Design the gear that turns a thruster's side shaft on an underwater robot, inside the dry hull. Measure from the inner face of the shaft's bearing. The shaft's seat is 6.95 mm across, with a flat 3 mm from its axis, centred 3.45 mm from that face, which looks forward when the thruster is level. The driving gear has 22 teeth of module 1, lies 22 mm away and occupies 6.7 to 11.7 mm from the face. The gear also keeps the shaft from being pulled outward, with about 0.2 mm of play at the bearing.

It must stop the tilt at 92° each way against two fixed ledges. These lie 0 to 5.5 mm from the face, begin 11.5 mm to either side of the shaft's axis, and have their stop faces, which look aft, 2.48 mm ahead of it. A 4.2 mm fillet joins each ledge to the wall round the bearing, which is flush with the face. Torque reaches 0.75 N m; 200 are needed yearly.

The ratio is 1:1, so this gear also has 22 teeth of module 1, with a 5 mm face. At 0.75 N m the teeth carry 750/11 = 68 N, about 41 MPa at the root. Brass takes that and is easily turned, hobbed and tapped.

An 18 mm hub, 6.5 mm long, fills the space towards the bearing. It leaves 0.2 mm of play and serves as the shaft's inner collar. Its 9 mm radius passes inside the ledges. But with a chamfer alone, the edge of its end, 8.4 mm from the axis, meets their fillets after 0.14 mm of outward travel, 0.06 mm short of the bearing. So the last 0.3 mm of the hub is turned down to 15 mm across. This end reaches the bearing inside the fillets, and the chamfered shoulder behind it stays 0.2 mm clear of them. An M3 hole over the shaft's flat takes the set screw.

Opposite is a 3.98 mm hole for a 4 mm stainless dowel, pressed 5.3 mm deep so that its tip stands 13.7 mm from the axis. It meets the ledges near its tip, at about 13.3 mm: 750/13.3 = 56 N, which bends the pin at 56 × 4.3/6.3 = 38 MPa. A separate pin leaves the gear a plain turned blank. The 7 mm bore has a lead at both ends.

The model, in CadQuery:

```python
"""Shaft gear; z = 0 is its toothed end, 11.7 mm from the bearing's inner face, and z runs toward the bearing. +X looks forward when the thruster is level."""

from math import acos, cos, pi, radians, sin, tan
import cadquery as cq

GEAR_BORE = 7
STOP_PIN_D = 4
STOP_PIN_HOLE_D = STOP_PIN_D - 0.02  # an H7 reamer under size: the m6 pin is 0.012 to 0.032 tight, over more than half its length
GEAR_MODULE, GEAR_TEETH, GEAR_FACE, BACKLASH = 1, 22, 5, 0.1  # 1:1
GEAR_CENTRES = GEAR_MODULE * GEAR_TEETH
GEAR_TIP_R = GEAR_MODULE * (GEAR_TEETH + 2) / 2
GEAR_HUB_D, GEAR_HUB_L, GEAR_HUB_CHAMFER = 18, 6.5, 0.6
GEAR_END_D, GEAR_END_L = 15, 0.3  # the hub's end is turned down, to reach the bearing inside the ledges' fillets
GEAR_SET_Z = GEAR_FACE + GEAR_HUB_L / 2


def gear_outline():
    """Involute spur teeth of 20 degrees, the first one on +X."""
    pitch = GEAR_CENTRES / 2
    base, root = pitch * cos(radians(20)), pitch - 1.25 * GEAR_MODULE
    involute = lambda r: tan(acos(base / r)) - acos(base / r)
    half = lambda r: (pi * GEAR_MODULE / 2 - BACKLASH) / (2 * pitch) + involute(pitch) - involute(max(r, base))
    point = lambda r, a: (r * cos(a), r * sin(a))
    flank = [base + (GEAR_TIP_R - base) * k / 4 for k in range(5)]
    step = 2 * pi / GEAR_TEETH
    teeth = cq.Workplane("XY").moveTo(*point(root, -half(root)))
    for a in (k * step for k in range(GEAR_TEETH)):
        teeth = (
            teeth.lineTo(*point(base, a - half(base)))
            .spline([point(r, a - half(r)) for r in flank[1:]], includeCurrent=True)
            .threePointArc(point(GEAR_TIP_R, a), point(GEAR_TIP_R, a + half(GEAR_TIP_R)))
            .spline([point(r, a + half(r)) for r in flank[-2::-1]], includeCurrent=True)
            .lineTo(*point(root, a + half(root)))
            .threePointArc(point(root, a + step / 2), point(root, a + step - half(root)))
        )
    return teeth.close()


def bore_with_lead(d, length, lead=0.3):
    return (
        cq.Workplane("XZ")
        .polyline([(0, 0), (d / 2 + lead, 0), (d / 2, lead), (d / 2, length - lead), (d / 2 + lead, length), (0, length)])
        .close()
        .revolve(360, (0, 0, 0), (0, 1, 0))
    )


hub = (
    cq.Workplane("XY")
    .circle(GEAR_HUB_D / 2)
    .extrude(GEAR_FACE + GEAR_HUB_L - GEAR_END_L)
    .faces(">Z")
    .edges()
    .chamfer(GEAR_HUB_CHAMFER)
)
hub_end = cq.Workplane("XY").circle(GEAR_END_D / 2).extrude(GEAR_FACE + GEAR_HUB_L)
across = cq.Workplane("YZ", origin=(0, 0, GEAR_SET_Z))

gear = (
    gear_outline()
    .extrude(GEAR_FACE)
    .union(hub)
    .union(hub_end)
    .cut(bore_with_lead(GEAR_BORE, GEAR_FACE + GEAR_HUB_L))
    .cut(across.circle(3 / 2).extrude(GEAR_HUB_D / 2))
    .cut(across.circle(STOP_PIN_HOLE_D / 2).extrude(-GEAR_HUB_D / 2))
)

result = gear
```
